This part closes the front of an air-cooled motor, carries its front bearing and screws the motor to a holder. Datum: the motor case's front face; plus is rearward.

- Case: M36 × 0.75 thread from 0 to 6 mm, 34 mm bore from 7.3 mm.
- Holder: 40 mm counterbore from −2.5 to 0 mm, M32 × 0.75 thread from −8.5 to −2.5 mm.
- Bearing 8 × 19 × 6 mm, front face at 2 mm, pushed rearward by a wave washer of 18.6 mm outside diameter and 1.6 mm working height.
- Shaft ahead of the bearing: 6.98 mm, 10,000 rpm. A 20 mm coupling hub on it ends at −6.5 mm.
- Windings begin at 13 mm; keep 2 mm away.
- The motor holds up to 0.7 bar. Some air should leak forward to flush the holder, but not through the bearing's grease.
- 1.2 N m peak torque; 300 a year.

Everything here must run true to the bearing, so its seat, the shaft's gap and both pilots are turned in one chucking, from stainless 303, which needs no coating.

A 39.96 mm flange, 2.5 mm thick, centres in the holder and stops against the case. The M32 nose stands in front of it. Behind it come the M36 thread and a 33.96 mm pilot with an O-ring groove. The cap ends at 11 mm, just at the winding's limit.

The 19 mm bearing bore is deep enough to leave the washer its 1.6 mm. Ahead of it, a 7.2 mm hole 5.9 mm long surrounds the shaft with 0.11 mm of gap. It meters the flushing air, and nothing rubs. Two 4 mm flutes in the bore's wall lead that air round the bearing.

The nose is hollowed 23 mm wide and 3 mm deep, 1 mm clear of the hub's end. Two 2 mm holes in its face take a spanner.

The model, in CadQuery:

```python
"""Front cap. z = 0 is the nose's front face, 8.5 mm ahead of the motor case's front face; +z is rearward."""

import cadquery as cq

NUT_FACE_L = 150.5
BURR_OUT = 37.5
MOTOR_D = 40
REAR_FACE_Z = NUT_FACE_L + BURR_OUT
PILOT = 0.04
EDGE, LEAD_IN, THREAD_LEAD = 0.3, 0.5, 0.6  # chamfers
RELIEF_W = 1.3  # width of the thread reliefs
RELIEF_UNDER = 1.1
CORD_GAP = 0.8
CORD_GROOVE_W = 1.4
DRILL_POINT = 0.3  # height of a 118 degree point, in diameters
FRONT_OUTSIDE = 19  # 698, in the motor
MOTOR_THREAD_D, MOTOR_THREAD_L, CAP_FLANGE_L, COUPLING_ROOM_D = 32, 6, 2.5, 23
SEAM = 0.15
STATOR_D = 34
STACK_START = 19
CASE_THREAD_D, CASE_THREAD_L = 36, 6
END_TURN_L = 6
MOTOR_FRONT_BEARING_Z = REAR_FACE_Z + 2
WINDING_ROOM = 2  # from the end turns to the cap and to the shield
CAP_Z = REAR_FACE_Z - CAP_FLANGE_L - MOTOR_THREAD_L
CAP_L = REAR_FACE_Z + STACK_START - END_TURN_L - WINDING_ROOM - CAP_Z
CAP_HOLLOW_L = 3
CAP_GAP_D = 7.2  # a gap seal: nothing rubs, and a quarter of the air passes it and leaves by the holder's side hole, which keeps dust out
FLUTE_D, FLUTES = 4, 2  # lead that air round the front bearing, so that its grease stays in
WAVE_GAP = 1.6
CAP_PIN_R, CAP_PIN_D, CAP_PIN_L = 13.5, 2, 3  # two holes for a face spanner
cap_face, cap_floor = REAR_FACE_Z - CAP_Z, MOTOR_FRONT_BEARING_Z - WAVE_GAP - CAP_Z
CAP_CASE_THREAD_END = cap_face + CASE_THREAD_L + LEAD_IN
# grooves: diameter, start and end
CAP_NOSE_RELIEF = (MOTOR_THREAD_D - RELIEF_UNDER, MOTOR_THREAD_L - RELIEF_W, MOTOR_THREAD_L)
CAP_CASE_RELIEF = (CASE_THREAD_D - RELIEF_UNDER, cap_face, cap_face + RELIEF_W)
CAP_GROOVE = (STATOR_D - 2 * CORD_GAP, CAP_L - 2.5, CAP_L - 2.5 + CORD_GROOVE_W)
# corners: diameter, z and chamfer
CAP_OUTSIDE = [
    (MOTOR_THREAD_D, 0, THREAD_LEAD), (MOTOR_THREAD_D, MOTOR_THREAD_L), (MOTOR_D - PILOT, MOTOR_THREAD_L, EDGE), (MOTOR_D - PILOT, cap_face, SEAM),
    (CASE_THREAD_D, cap_face), (CASE_THREAD_D, CAP_CASE_THREAD_END, THREAD_LEAD), (STATOR_D - PILOT, CAP_CASE_THREAD_END), (STATOR_D - PILOT, CAP_L, EDGE)]
CAP_BORE = [
    (COUPLING_ROOM_D, 0, EDGE), (COUPLING_ROOM_D, CAP_HOLLOW_L), (CAP_GAP_D, CAP_HOLLOW_L, EDGE), (CAP_GAP_D, cap_floor, EDGE),
    (FRONT_OUTSIDE, cap_floor), (FRONT_OUTSIDE, CAP_L, LEAD_IN)]


def half_section(outside, bore):
    """Half of a turned piece's section, with its corners broken."""
    corners = outside + bore[::-1]
    vertices = [cq.Vector(d / 2, z) for d, z, *_ in corners]
    points = []
    for i, (vertex, corner) in enumerate(zip(vertices, corners)):
        if len(corner) == 3:
            for neighbour in (vertices[i - 1], vertices[(i + 1) % len(vertices)]):
                point = vertex + (neighbour - vertex).normalized() * corner[2]
                points.append((point.x, point.y))
        else:
            points.append((vertex.x, vertex.y))
    return cq.Workplane("XZ").polyline(points).close()


def outer_groove(d, z0, z1):
    return (
        cq.Workplane("XY", origin=(0, 0, z0))
        .circle(MOTOR_D)
        .circle(d / 2)
        .extrude(z1 - z0)
    )


def drilled_hole(d, depth):
    """A drilled hole above z = 0 with the drill's point."""
    return (
        cq.Workplane("XZ")
        .polyline([(0, -1), (d / 2, -1), (d / 2, depth), (0, depth + DRILL_POINT * d)])
        .close()
        .revolve(360, (0, 0, 0), (0, 1, 0))
    )


cap = half_section(CAP_OUTSIDE, CAP_BORE).revolve(360, (0, 0, 0), (0, 1, 0))
for groove in (CAP_NOSE_RELIEF, CAP_CASE_RELIEF, CAP_GROOVE):
    cap = cap.cut(outer_groove(*groove))
for side in (1, -1):
    cap = cap.cut(drilled_hole(CAP_PIN_D, CAP_PIN_L).translate((side * CAP_PIN_R, 0, 0)))
flutes = (
    cq.Workplane("XY", origin=(0, 0, cap_floor))
    .polarArray(FRONT_OUTSIDE / 2, 0, 360, FLUTES)
    .circle(FLUTE_D / 2)
    .extrude(CAP_L)
)
cap = cap.cut(flutes)

result = cap
```
